Sixty of these a year brace a machine stand lengthwise, two in each, between the centre post and the tie at either end; the faces that each one meets are 935 mm apart and 150 mm wide. On one of the two, a 6 mm air tube runs along the top in three clips on the middle line, 280 mm apart and centred on its length, each held by one M5 screw. The moving bridge above pushes the stand lengthwise with 800 N, 391 mm above this member's axis.

Both neighbours offer a face 150 mm wide, so a square hollow section of 150 x 6 mm in S235, sawn to 935 mm, butts against them and is welded. Bending from the push is at most 800 N x 391 mm = 313 N m, or about 2 MPa.

The clips need no brackets: three M5 threads, 280 mm apart, are tapped through the top wall, whose 6 mm is more than one screw diameter. A fourth M5 thread is in the opposite wall, 24.5 mm from one end. All four are drilled before welding, so they vent the tube while its ends are closed.

The part in OpenSCAD (millimetres):

```openscad
// Spine.

$fn = 96;

LEG_Y = 1085;
TUBE = 150;
WALL = 6;
TUBE_R = 9;
SPINE_TAP = [-443, 0];
SPINE_L = LEG_Y - TUBE;
CLIP_PITCH = 280;
SPINE_SEATS = [for (i = [1, 0, -1]) [i * CLIP_PITCH, 0]];

length = SPINE_L;
hole = 5;
eps = 0.01;

module rounded_square(width, height, r) {
    offset(r = r)
        square([width - 2 * r, height - 2 * r], center = true);
}

// EN 10210 hollow section.
module tube_section(width) {
    difference() {
        rounded_square(width, TUBE, TUBE_R);
        rounded_square(width - 2 * WALL, TUBE - 2 * WALL, TUBE_R - WALL);
    }
}

// Hole through one wall, down from its mouth at the origin.
module wall_hole() {
    translate([0, 0, -WALL - eps])
        cylinder(d = hole, h = WALL + 2 * eps);
}

difference() {
    rotate([90, 0, 90])
        linear_extrude(height = length, center = true)
            tube_section(TUBE);

    for (seat = SPINE_SEATS)
        translate([seat[0], seat[1], TUBE / 2])
            wall_hole();

    translate([SPINE_TAP[0], SPINE_TAP[1], -TUBE / 2])
        rotate([180, 0, 0])
            wall_hole();
}
```
